- Closes one end of a hollow sheet-steel lamp bar and carries an outline marker lamp.
- The opening: 194 mm wide and 109 mm high inside, with a radius of 4 mm in the two lower corners and square upper ones.
- The lamp: 0.14 kg, on a rubber stalk that stands out 69 mm. Its base is 9 mm thick and is held by two M5 x 16 screws, 64 mm apart, one above the other about the opening's centre.
- The lamp's 5 mm cable enters the bar behind the middle of the base.
- Once the bar is closed, its inside can be reached only through a 66 mm lamp hole in its front.
- Rain, vibration, and knocks from passing traffic. 80 a year.

A nut is hard to hold behind this plate once the bar is closed, so the lamp's screws need threads in the plate itself. That sets the thickness. At 5 mm the M5 screws get one full diameter of thread, and they stick out 2 mm behind.

The outline is 193 x 108 mm, which leaves a gap of 0.5 mm to the opening at each edge. A plate of the full 194 x 109 mm would have no play, and a bar folded a few tenths too narrow would not take it. The weld fills the gap. The two lower corners are rounded to 4 mm to follow the bends of the bar, and the upper ones stay square. The plate is welded in and coated together with the bar.

A 12 mm hole in the middle passes the 5 mm cable, and the lamp's base covers it.

The lamp weighs almost nothing, so S235 will do. The outline and all three holes are cut by laser, and the two small ones are then tapped.

CAD program (OpenSCAD, mm):

```openscad
// Light bar end.
//
// x runs across the opening and z up. The opening's centre lies at x = 0, z = 627.5, and the middle of the plate's thickness at y = 0.

$fn = 96;

SIDES = [-1, 1];
GANTRY_D = 200;
GANTRY_T = 3;
LEG_H = 570;
BAR_H = 115;
BAR_END_T = 5;
BAR_END_GAP = 0.5;  // at each edge, for a bar folded too narrow; the weld fills it
BAR_END_R = 4;  // the lower corners
BAR_Z = LEG_H + BAR_H / 2;
BAR_TOP = LEG_H + BAR_H;
MARKER_SCREWS = 64;

half = GANTRY_D / 2 - GANTRY_T - BAR_END_GAP;
low = LEG_H + GANTRY_T + BAR_END_GAP;
high = BAR_TOP - GANTRY_T - BAR_END_GAP;

module outline() {
    hull() {
        for (i = SIDES)
            translate([i * (half - BAR_END_R), low + BAR_END_R])
                circle(r = BAR_END_R);
        translate([-half, low + BAR_END_R])
            square([2 * half, high - low - BAR_END_R]);
    }
}

module cap() {
    rotate([90, 0, 0])
        linear_extrude(height = BAR_END_T, center = true)
            difference() {
                outline();
                translate([0, BAR_Z])
                    circle(d = 12);
                for (i = SIDES)
                    translate([0, BAR_Z + i * MARKER_SCREWS / 2])
                        circle(d = 5);
            }
}

cap();
```
